At seven joints of a lift truck, a removable pin links a 39 mm wide eye to two lugs, each 12 mm thick, 40 mm apart and bored 25 mm. The eye swings a few degrees and loads the pin with up to 50 kN, outdoors and in wet greenhouses. At two of the joints a tyre leaves only 84 mm beside the outer lug, and the pin has to be put in and drawn out through that gap; 280 are needed a year.

Bending is the hard case: 50 kN x (39/8 + 12/4 + 0.5/2) mm is 406 N m, or 265 MPa in a 25 mm pin. Heat-treated 42CrMo4 has nearly three times that in yield and resists wear from the swinging eye.

The pin is turned from bar and plated. Its shank is 24.94 mm, so it slides in by hand. A 32 mm head, 5 mm thick, bears on one lug, and a groove for a standard 25 mm circlip lies 0.6 mm beyond the other. No thread or split pin is needed.

Only 4 mm follow the groove, which keeps the whole pin to 74.9 mm. It therefore comes out past the tyre with about 9 mm to spare, without taking the wheel off.

The model, in CadQuery:

```python
"""Clevis pin."""

import cadquery as cq

RUNNING = 0.06
LUG = dict(hole=25, t=12, gap=40)
CLIPS = {
    16: dict(groove_d=15.2, groove_w=1.1),
    25: dict(groove_d=23.9, groove_w=1.3),
    40: dict(groove_d=37.5, groove_w=1.85),
}  # DIN 471
CLIP_PLAY, PIN_END, CLEVIS_HEAD = 0.6, 4, 5
LEAD_IN = 1


def grip(size):
    return size["gap"] + 2 * size["t"]


d = LUG["hole"]
across = grip(LUG)

clip, shank = CLIPS[d], d - RUNNING

result = (
    cq.Workplane("XY")
    .circle((d + 7) / 2)
    .extrude(CLEVIS_HEAD)
    .faces(">Z")
    .edges()
    .chamfer(LEAD_IN)
    .faces("<Z")
    .workplane()
    .circle(shank / 2)
    .extrude(across + CLIP_PLAY)
    .faces("<Z")
    .workplane()
    .circle(clip["groove_d"] / 2)
    .extrude(clip["groove_w"])
    .faces("<Z")
    .workplane()
    .circle(shank / 2)
    .extrude(PIN_END)
    .faces("<Z")
    .edges()
    .chamfer(LEAD_IN)
)
```
